- Purpose: drive one jaw of a gripper from a central pinion, over 6 mm of travel (3 mm each side of the middle).
- Datum: the pinion's axis, and the jaw's flat seat at height 0.
- Pinion: 16 teeth, module 0.5, 20°, pitch radius 4 mm, teeth from height 0.3 to 5.2. This part comes up to it from below.
- Jaw: a pocket 25.64 mm long, open toward the pinion, with a back shoulder 6.8 mm from the axis and inner corners of 2.05 mm radius. Two M2 threads, 10.4 mm to each side of the middle and 4.05 mm from the axis.
- Ceiling: a fixed plate at height 5.5. Cap screw heads are 2 mm high. Four heads of 3.8 mm diameter hang below the plate, in line with the pinion's axis along the travel: 14 mm to each side of it down to height 3.5, and 8.5 mm to each side down to height 4.5.
- Force along the teeth: 70 N, at worst 157 N. Greased, reversing at every grip.
- 3,000 pieces a year.

The pinion needs teeth for 3 mm of travel each way plus about 1.4 mm of contact. Its teeth dip below the rack's tips over a longer stretch, 2.8 mm to each side of its axis, so the gaps must reach 5.8 mm from the middle. Nine gaps span 14 mm and reach 6.9 mm, which leaves about 1 mm spare at each end.

The ceiling settles the side view. The toothed part is 5.2 mm high to use the pinion's full face, and screw heads on top of that would strike the plate. So the ends drop to feet 1.6 mm high, and the heads finish at 3.6 mm. At each end of the travel one pair comes beside the lowest heads under the plate, with 0.29 mm left between heads. The feet are also wider toward the pinion than the toothed bar, which puts metal round the 2.4 mm screw holes.

The back bears on the jaw's shoulder and so fixes the mesh. Its corners have a 2.1 mm radius to clear those of the pocket. Tooth gaps are widened by 0.05 mm for backlash, and the upper tooth tips are chamfered so that the pinion finds its way in.

The blank is milled from 16MnCr5. The feet stand 1.8 mm above the tooth tips right beside the end gaps, where a hob would cut into them, so the gaps are milled one by one with a narrow form cutter. The rack is then case-hardened to 58 HRC with a thin 0.1 mm case, which suits such small teeth.

The model, in build123d:

```python
"""Rack. Its pitch line is the x axis and its teeth point to +y; the pinion's axis is at y = 4. A piece of its own, since a tooth cutter could not run out on the jaw"""

import math
from build123d import *

JAW_Y = (0.3, 7.8)
JAW_Z = (47.2, 60.5)
MODULE, TEETH, BACKLASH, TEETH_Z, TOOTH_CHAMFER = 0.5, 16, 0.05, (60.8, 65.7), 0.4
RACK_GAPS, RACK_HALF, RACK_RAISED, RACK_SCREW_X = 9, 12.8, 7.6, 10.4
RACK_BACK_Y, RACK_FOOT, RACK_CORNER_R = 6.8, (1.7, 1.6), 2.1  # distances from the pinion's axis: the back, which lies against a shoulder and sets the mesh, and the feet's inner edge; then the feet's height
CLEARANCE = {2: 2.4, 2.5: 2.9, 3: 3.4, 4: 4.5, 5: 5.5}
FAR = 70  # beyond every piece
SIDES = (-1, 1)
PITCH_R = MODULE * TEETH / 2
JAW_MID_Y = sum(JAW_Y) / 2


def at_x(x):
    """A sketch plane across x: its axes are y and z."""
    return Plane.YZ.offset(x)


def tan(degrees):
    return math.tan(math.radians(degrees))


def block(x, y, z):
    """A box between two values on each axis."""
    return Solid.make_box(*(abs(b - a) for a, b in (x, y, z)), Plane(origin=(min(x), min(y), min(z))))


def outline(points):
    """A face through points (u, v) or (u, v, corner radius)."""
    with BuildSketch(mode=Mode.PRIVATE) as sketch:
        corners = [p[:2] for p in points]
        turn = sum(a[0] * b[1] - a[1] * b[0] for a, b in zip(corners, corners[1:] + corners[:1]))
        Polygon(*(corners if turn > 0 else corners[::-1]), align=None)
        for p in points:
            if len(p) == 3:
                fillet(sketch.vertices().sort_by_distance((*p[:2], 0))[0], p[2])
    return sketch.face()


def prism(plane, points, depth, taper=0):
    """An outline drawn on a plane and extruded; a positive taper narrows it."""
    with BuildPart(mode=Mode.PRIVATE) as body:
        extrude(plane * outline(points), depth, taper=taper)
    return body.part


def both_sides(points):
    """A half outline completed by its mirrored half."""
    return [*points, *((-p[0], *p[1:]) for p in reversed(points))]


def rack_plan():
    """The toothed bar between two wider feet."""
    back, front = PITCH_R - RACK_BACK_Y, PITCH_R - RACK_FOOT[0]
    return outline(both_sides([(RACK_HALF, back, RACK_CORNER_R), (RACK_HALF, front, 1), (RACK_RAISED + front - MODULE, front, 1), (RACK_RAISED, MODULE, 1.6)]))


height, edge = TEETH_Z[1] - JAW_Z[1], TOOTH_CHAMFER
half_gap = lambda y: math.pi * MODULE / 4 + BACKLASH / 2 + y * tan(20)
with BuildPart() as rack:
    extrude(rack_plan(), amount=height, dir=(0, 0, 1))
    add([block((s * RACK_RAISED, s * FAR), (-FAR, FAR), (RACK_FOOT[1], height)) for s in SIDES], mode=Mode.SUBTRACT)
    add(prism(at_x(-FAR), [(MODULE - edge, height), (MODULE + edge, height - 2 * edge), (MODULE + edge, height)], 2 * FAR), mode=Mode.SUBTRACT)  # lead-in
    with BuildSketch():
        with GridLocations(math.pi * MODULE, 0, RACK_GAPS, 1):
            Polygon(*both_sides([(half_gap(y), y) for y in (-1.25 * MODULE, MODULE)]), align=None)
        with Locations(*[(s * RACK_SCREW_X, PITCH_R - JAW_MID_Y) for s in SIDES]):
            Circle(CLEARANCE[2] / 2)
    extrude(amount=height, mode=Mode.SUBTRACT)

result = rack.part
```
